The belt drive of a camera track, about 8 kg with its motor, stands on a shelf outside the track's end plate. From the plate's outer face (x) and the track's middle plane (y), the pulley's axis is at x = 63. Four M6 × 70 screws come from below at x = 39 and 93, y = ±41; they pass a 57 mm high housing and must enter the plate on top of it by 9 mm. Two M5 × 20 screws at x = 17, y = ±16 hold a finger guard and enter it by 7 mm. The end plate offers three M6 × 20 screws at y = −36, 0 and 36, all 10 mm below the housing's underside, which reach 15 mm beyond its face. Struts take most of the belt's pull, and about 300 N press the shelf against the plate. Sixty a year, for indoor use.

The end plate's screws enter the shelf's edge, so I make it 20 mm thick, with three M6 threads 17 mm deep at mid-thickness. The drive's weight gives 8 × 9.81 × 0.063 = 4.9 N m. About the lower edge, 10 mm below the screws, that is 490 N in all, little against three preloaded M6.

The thickness also hides the heads below. The housing's screws must bear only 4 mm under the top face, since 4 + 57 + 9 makes their 70 mm, so their counterbores are 16 mm deep. The guard's screws bear 13 mm under the top, in counterbores 7 mm deep.

The plate is 133 mm long and 104 mm wide, which leaves 5.5 mm outside the housing screws' counterbores. The outer corners have an 8 mm radius. It is milled from 6061-T6 block in two set-ups, and the edge threads are drilled in a jig.

The part in OpenSCAD (millimetres):

```openscad
// Drive shelf.

$fn = 96;

PITCH = [[2.5, 0.45], [3, 0.5], [4, 0.7], [5, 0.8], [6, 1], [8, 1.25], [10, 1.5]];
CLEARANCE = [[2.5, 2.9], [3, 3.4], [4, 4.5], [5, 5.5], [6, 6.6], [8, 9], [10, 11]];
SINK = [[2.5, 5.2], [3, 6.2], [4, 7.8], [5, 9.5], [6, 11], [8, 14], [10, 18]];
BEAM_L = 1950;
END_T = 12;
END_X = BEAM_L / 2 + END_T;
SHELF_W = 104;
SHELF_T = 20;
SHELF_TOP = 9;
SHELF_SCREW_Y = 36;
DRIVE_X = 1050;
DRIVE_SHELF_L = 133;
CORNER_R = 8;
HOUSING_SCREW_Y = 41;
HOUSING_SCREWS = [for (x = [-24, 30], way = [-1, 1]) [x, way * HOUSING_SCREW_Y]];
GUARD_SCREW_X = 46;
GUARD_SCREW_Y = 16;
eps = 0.01;

module drilled(d, depth) {
    translate([0, 0, -depth])
        cylinder(d = d, h = depth + eps);
}

// A thread below the origin; its hole is drilled two pitches deeper.
module tapped(d, depth) {
    pitch = lookup(d, PITCH);
    drilled(d - pitch, depth + 2 * pitch);
    drilled(d, depth);
}

// A hole for a screw whose head bears at the origin.
module counterbored(d, grip, sunk = 30) {
    drilled(lookup(d, CLEARANCE), grip + eps);
    cylinder(d = lookup(d, SINK), h = sunk);
}

// A plate that stands out from an end plate; x = 0 at the plate's outer face.
module shelf(length) {
    difference() {
        translate([0, 0, SHELF_TOP - SHELF_T])
            linear_extrude(SHELF_T)
                hull() {
                    translate([0, -SHELF_W / 2])
                        square([length - CORNER_R, SHELF_W]);
                    for (way = [-1, 1])
                        translate([length - CORNER_R, way * (SHELF_W / 2 - CORNER_R)])
                            circle(CORNER_R);
                }
        for (y = [-SHELF_SCREW_Y, 0, SHELF_SCREW_Y])
            translate([0, y, SHELF_TOP - SHELF_T / 2])
                rotate([0, -90, 0])
                    tapped(6, 17);
    }
}

difference() {
    shelf(DRIVE_SHELF_L);
    translate([DRIVE_X - END_X, 0, SHELF_TOP]) {
        for (p = HOUSING_SCREWS)
            translate([p[0], p[1], -4])
                rotate([180, 0, 0])
                    counterbored(6, 4);
        for (y = [-GUARD_SCREW_Y, GUARD_SCREW_Y])
            translate([-GUARD_SCREW_X, y, -13])
                rotate([180, 0, 0])
                    counterbored(5, 13);
    }
}
```
